We need the enclosure that surrounds a 110 °C platen in an instrument's lid, keeps hands off its edges and seats its four springs. Datum: the centre of the underside of a steel carrier plate, to which it is screwed from above at (-25, -34) and (25, 34) with 2.9 x 9.5 screws. It slides up and down 9.75 mm with that plate, through a lid opening of 140.9 x 106.9 mm that lies 43.5 mm below.

The platen is 129 x 95 mm, its back 27 mm below the datum. It can rise 10 mm and must then be stopped. A sample plate of 127.8 x 85.5 mm also enters from below. At (±55, ±38) are 4 mm bolts that tilt slightly, inside springs of 13.4 mm bore that push up with 35 N each, and with 49 N when the platen has risen 10 mm. A 5.9 mm rod crosses from side to side, 12.4 mm below the datum, and sweeps from y = -15.4 to 1.5. Heater leads leave at (0, 33). 2,000 a year.

Next to a 110 °C platen and under steady spring load, PC-ABS would creep. PPS with 40% glass stays stiff there, and moulding gives box, spring seats and bosses in one shot.

The box is 140 x 106 mm at its open lower edge and 43.5 mm high, with 2 mm walls and a 2.5 mm top. That leaves 0.45 mm round it in the lid's opening and over 3 mm round the platen, which may tilt. The walls lean by 0.6 degrees for release.

Four rings hang from the top round the bolts. They are 11.8 mm wide at the root and centre the springs. They end 17 mm below the datum, so the platen's back meets them after exactly 10 mm. A 0.8 mm fillet at each root stays within the spring's bore.

Notches in both sides, 28 mm long and open at the top, let the rod pass and sweep, and the mould forms them without slides. The screws get 6.2 mm bosses, the leads a 10 mm hole.

CAD program (FreeCAD, mm):

```python
"""Skirt. The brief's datum lies at (0, 70, 219.5) here; the axes point the same way."""

import math
import FreeCAD as App
import Part
from FreeCAD import Vector

SIDES = (-1, 1)
THIN = 2.5
DRAFT = 0.75
PIN_DRAFT = 0.6
SHUT_OFF = 3  # lean of an opening's sides where the mould's halves shut on each other
LIGHT = 1.5
BOSS = 6.2
PILOT = 2.4
DECK = 175
BLOCK_Y = 70
UNDERSIDE = DECK + 1
SKIRT = (140, 106)
SKIRT_TOP = 219.5
SPRING_RING, SPRING_RING_BORE, SPRING_RING_R = 11.8, 8.5, 0.8  # the root's fillet ends at the platen spring's bore
PIVOT = (BLOCK_Y, 224)
HANDLE_SWING = 70
CRANK = 17
PAST_CENTRE = 5
PLATEN_H = 8
PLATEN_Z = 183
GUIDES = [(x, y) for x in (-55, 55) for y in (-38, 38)]
BACKING = PLATEN_Z + PLATEN_H + LIGHT
PLATEN_RISE = 10
HEATER_LEAD = (0, 33)
SKIRT_SCREWS = [(-25, -34), (25, 34)]


def tan(degrees):
    return math.tan(math.radians(degrees))


def polar(radius, degrees, about=(0, 0)):
    return about[0] + radius * math.cos(math.radians(degrees)), about[1] + radius * math.sin(math.radians(degrees))


def grown(size, margin):
    return size[0] + 2 * margin, size[1] + 2 * margin


def over_block(points):
    return [(x, BLOCK_Y + y) for x, y in points]


ROD_AT = polar(CRANK, PAST_CENTRE - 90, PIVOT)
ROD_UP = polar(CRANK, PAST_CENTRE - 90 - HANDLE_SWING, PIVOT)


def drafted(size, radius, z0, z1, draft=DRAFT, at=(0, BLOCK_Y)):
    """A rounded block that has its size at z0 and narrows toward z1."""
    x, y = size[0] / 2 - radius, size[1] / 2 - radius  # the axes of the corners
    end_radius = radius - abs(z1 - z0) * tan(draft)
    x0, x1 = x + radius, x + end_radius
    y0, y1 = y + radius, y + end_radius
    across = [Vector(-x0, -y, z0), Vector(x0, -y, z0), Vector(x1, -y, z1), Vector(-x1, -y, z1)]
    along = [Vector(-x, -y0, z0), Vector(-x, y0, z0), Vector(-x, y1, z1), Vector(-x, -y1, z1)]
    block = Part.Face(Part.makePolygon(across + across[:1])).extrude(Vector(0, 2 * y, 0))
    parts = [Part.Face(Part.makePolygon(along + along[:1])).extrude(Vector(2 * x, 0, 0))]
    (low, low_radius), (high, high_radius) = sorted([(z0, radius), (z1, end_radius)])
    for angle, cx, cy in ((0, x, y), (90, -x, y), (180, -x, -y), (270, x, -y)):
        corner = Part.makeCone(low_radius, high_radius, high - low, Vector(0, 0, 0), Vector(0, 0, 1), 90)
        corner.Placement = App.Placement(Vector(cx, cy, low), App.Rotation(Vector(0, 0, 1), angle))
        parts.append(corner)
    return block.multiFuse(parts).removeSplitter().translated(Vector(at[0], at[1], 0))


def pins(d, z0, z1, at, draft=PIN_DRAFT):
    """Bosses or core pins that have the diameter d at z0 and narrow toward z1."""
    height = abs(z1 - z0)
    return [Part.makeCone(d / 2, d / 2 - height * tan(draft), height, Vector(x, y, z0), Vector(0, 0, z1 - z0)) for x, y in at]


def skirt_room():
    top = SKIRT_TOP - THIN
    room = drafted(grown(SKIRT, -2), 2, UNDERSIDE, top, PIN_DRAFT)
    return room.makeFillet(THIN / 2, [e for e in room.Edges if abs(e.CenterOfMass.z - top) < 0.01])


def skirt_notches():  # for the crank rod
    return [drafted((16, 28), 2, SKIRT_TOP, ROD_AT[1] - 4, SHUT_OFF, (s * SKIRT[0] / 2, (ROD_AT[0] + ROD_UP[0]) / 2)) for s in SIDES]


def skirt_holes():
    holes = ((6.4, SKIRT_TOP - THIN, GUIDES), (PILOT + 0.15, SKIRT_TOP - 9, SKIRT_SCREWS), (10, SKIRT_TOP - THIN, [HEATER_LEAD]))
    return [pin for d, z, at in holes for pin in pins(d, SKIRT_TOP, z, over_block(at))]


skirt = drafted(SKIRT, 4, UNDERSIDE, SKIRT_TOP, PIN_DRAFT)
skirt = skirt.cut(skirt_room())
skirt = skirt.cut(skirt_notches())
skirt = skirt.multiFuse(pins(SPRING_RING, SKIRT_TOP - THIN, BACKING + PLATEN_RISE, over_block(GUIDES))).removeSplitter()  # these rings guide the springs and stop the platen
roots = [e for e in skirt.Edges if len(e.Vertexes) == 1 and abs(e.CenterOfMass.z - (SKIRT_TOP - THIN)) < 0.01]
skirt = skirt.makeFillet(SPRING_RING_R, roots)
skirt = skirt.cut(pins(SPRING_RING_BORE, BACKING + PLATEN_RISE, SKIRT_TOP - THIN, over_block(GUIDES)))
skirt = skirt.multiFuse(pins(BOSS, SKIRT_TOP - 1, SKIRT_TOP - 9, over_block(SKIRT_SCREWS))).removeSplitter()
skirt = skirt.cut(skirt_holes()).removeSplitter()

result = skirt
Part.show(result)
```
